The end panels of a heavy load platform have an 8 mm top plate, too thin to bear a rack's pad of 73.6 kN on 200 x 200 mm. Design the piece that stiffens it from below. It must fit between beams that leave 790 x 830 mm free, and is joined to the top plate for good before painting. With the platform down, screw heads of the steering gear stand 21 mm below the top plate, and the loaded panel mustn't touch them. The panel is lifted out by crane now and then. Each vehicle needs four, so 80 a year.

Ribs deep enough to help would hit the screw heads, so the stiffener is a flat plate. With 12 mm under the 8, and the two made to act as one, stiffness rises by 20³ / (8³ + 12³) = 3.6 times over plates lying loose. It leaves 9 mm above the screws, against an estimated sag of 5.5 mm under a pad.

Acting as one needs shear carried across the joint, not only at the rim. Hence the 36 holes of 30 mm, at 130 mm pitch, for plug welds in addition to the weld all round.

The outline is 770 x 810 with R15 corners, 10 mm clear of the beams on every side, so the panel drops in without catching. S355 is used for its strength, since the panel works at about 300 MPa by estimate. Laser cutting makes outline and holes in one go, and the piece weighs about 56 kg.

This piece and the top plate weigh about 120 kg together, and without lifting threads the crane has nothing to hook onto. So the panel has four M12 threads for eye bolts, 260 mm each way from this piece's centre and so midway between plug welds. An M12 eye bolt is rated for 240 kg with its sling at 45 degrees, so any two can hold the panel. The laser cuts 9 mm pilots in this piece; after welding they are drilled out and tapped through both plates, and the top plate's designer is asked to allow these four M12 holes in it. When the panel is in use they are closed with M12 x 16 set screws and threadlocker, 2 mm below the surface. In 20 mm of plate these also end 2 mm short of the underside, so nothing stands out towards the steering gear.

The model, in CadQuery:

```python
"""End doubler."""

import cadquery as cq

DECK_W = 2180
DECK_L = 6000
BORDER = 100
LID_ROWS = 5
ROW = (DECK_L - BORDER) / LID_ROWS
LID_Y = [(k - 2) * ROW for k in range(LID_ROWS)]
STRIP_Y = [y + ROW / 2 for y in LID_Y[:-1]]
BEAM_A = 200
BEAM_B = 100
BEAM_X, BEAM_L = DECK_W / 2 - BORDER - BEAM_B / 2, DECK_L - 2 * BORDER
END_BEAM_Y = (BEAM_L - BEAM_A) / 2
END_SPINE_L = END_BEAM_Y - STRIP_Y[-1] - BEAM_A
DOUBLER_T, DOUBLER_GAP, PLUG_WELD_D, PLUG_WELD_PITCH = 12, 10, 30, 130  # a deck plate with its doubler bears a foot of 7.5 t on 200 x 200 at 300 MPa
DOUBLER_FROM, DOUBLER_TO = BEAM_A / 2 + DOUBLER_GAP, BEAM_X - BEAM_B / 2 - DOUBLER_GAP  # between spine and main beam
LIFTING_AT, LIFTING_PILOT_D = 2 * PLUG_WELD_PITCH, 9  # midway between plug welds; drilled out and tapped M12 through both plates after welding


def doubler(bay):
    """Hangs between the beams; it is welded to its deck plate all round, and through each hole."""
    size = (DOUBLER_TO - DOUBLER_FROM, bay - 2 * DOUBLER_GAP)
    return (
        cq.Workplane("XY")
        .rect(*size)
        .extrude(DOUBLER_T)
        .edges("|Z")
        .fillet(15)
        .faces(">Z")
        .workplane(origin=(0, 0, DOUBLER_T))
        .rarray(PLUG_WELD_PITCH, PLUG_WELD_PITCH, *[round(v / PLUG_WELD_PITCH) for v in size])
        .hole(PLUG_WELD_D)
    )


plate = (
    doubler(END_SPINE_L)
    .faces(">Z")
    .workplane(origin=(0, 0, DOUBLER_T))
    .rarray(2 * LIFTING_AT, 2 * LIFTING_AT, 2, 2)  # for the crane's eye bolts
    .hole(LIFTING_PILOT_D)
)

result = plate
```
